Users of an electron microscope watch the specimen on its way in through a window at the outer end of the airlock, of which 60 are needed a year. The airlock's opening measures 158 × 38 mm and lies in the middle of a rebate 170 × 48 mm, 10 mm deep, with 6 mm corner radii; 4 mm below the centre an 11.95 mm bush for the transfer rod passes through the window, with a 20 mm head outside, and the rod carries up to 2.2 N at its far end, which reaches about 320 mm inside the window. The airlock is pumped out and aired many times a day, and each time the air presses on the opening with 0.158 × 0.038 × 101,000 = 606 N.

This pane must be clear, hold back the atmosphere and carry the rod's bush. I cut it from 10 mm borosilicate sheet and drill it, which needs no tooling. Across the 38 mm span the bending stress is 0.75 × 0.101 × (38/10)² = 1.1 MPa. The edge of the hole sees up to about three times that, 3.3 MPa. The rod's load adds a moment of 2.2 × 320 = 700 N mm, which the bush spreads round the hole: up to about 6 × 700 / (π × 6 × 10²) = 2.2 MPa more. Together that is 5.5 MPa, against the 7 MPa usually allowed for this glass. At 5 mm thick it would be four times as much, about 22 MPa, which is too high.

The pane is 168.6 × 47 mm. That leaves 0.7 mm at each end and 0.5 mm above and below for the adhesive, while the glass still laps the ledge by 5.3 and 4.5 mm. Air pressure pushes it onto that ledge, so the bond mainly seals. The 12 mm hole leaves a thin film of adhesive round the bush. At 10 mm the glass also lies flush with the airlock's end.

CAD program (build123d, mm):

```python
"""Airlock window."""

from math import dist
from build123d import *

HOME = Location()
ADD, CUT = Mode.ADD, Mode.SUBTRACT


def about(half, middle=0):
    return (middle - half, middle + half)


LOCK_Z = (-43, 27)
ROD_Z = -12
WINDOW_T = 10
WINDOW_R = 6
SKETCH_PLANE = {"x": Plane.YZ, "y": Plane.XZ, "z": Plane.XY}
STANDING = (Align.CENTER, Align.CENTER, Align.MIN)


def outline(points):
    """A closed sketch through (u, v) or (u, v, corner radius)."""
    corners = [p[:2] for p in points]
    area = sum(a[0] * b[1] - a[1] * b[0] for a, b in zip(corners, corners[1:] + corners[:1]))
    with BuildSketch() as sketch:
        Polygon(*(corners if area > 0 else corners[::-1]), align=None)
        for radius in sorted({p[2] for p in points if len(p) > 2 and p[2]}):
            fillet([v for v in sketch.vertices() if any(p[2:] == (radius,) and dist(p[:2], (v.X, v.Y)) < 1e-4 for p in points)], radius)
    return sketch.sketch


def prism(axis, points, span, mode=ADD, seat=HOME):
    """An outline in the other two axes, extruded over span along the axis."""
    start = -max(span) if axis == "y" else min(span)
    extrude(seat * SKETCH_PLANE[axis].offset(start).location * outline(points), abs(span[1] - span[0]), mode=mode)


def block(x, y, z, mode=ADD, r=0, axis="z", seat=HOME):
    """A block between limits; r rounds its edges along the axis."""
    u, v, span = {"x": (y, z, x), "y": (x, z, y), "z": (x, y, z)}[axis]
    prism(axis, [(u[0], v[0], r), (u[1], v[0], r), (u[1], v[1], r), (u[0], v[1], r)], span, mode, seat)


def boss(d, span, *places, mode=ADD):
    """A cylinder at each place, over span along its z."""
    with Locations(*[place * Pos(0, 0, min(span)) for place in places or [HOME]]):
        Cylinder(d / 2, abs(span[1] - span[0]), align=STANDING, mode=mode)


def bore(d, span, *places):
    boss(d, span, *places, mode=CUT)


with BuildPart() as part:
    block(about(84.3), about(23.5), (-WINDOW_T, 0), r=WINDOW_R)
    bore(12, (-WINDOW_T, 0), Pos(0, ROD_Z - sum(LOCK_Z) / 2))

result = part.part
```
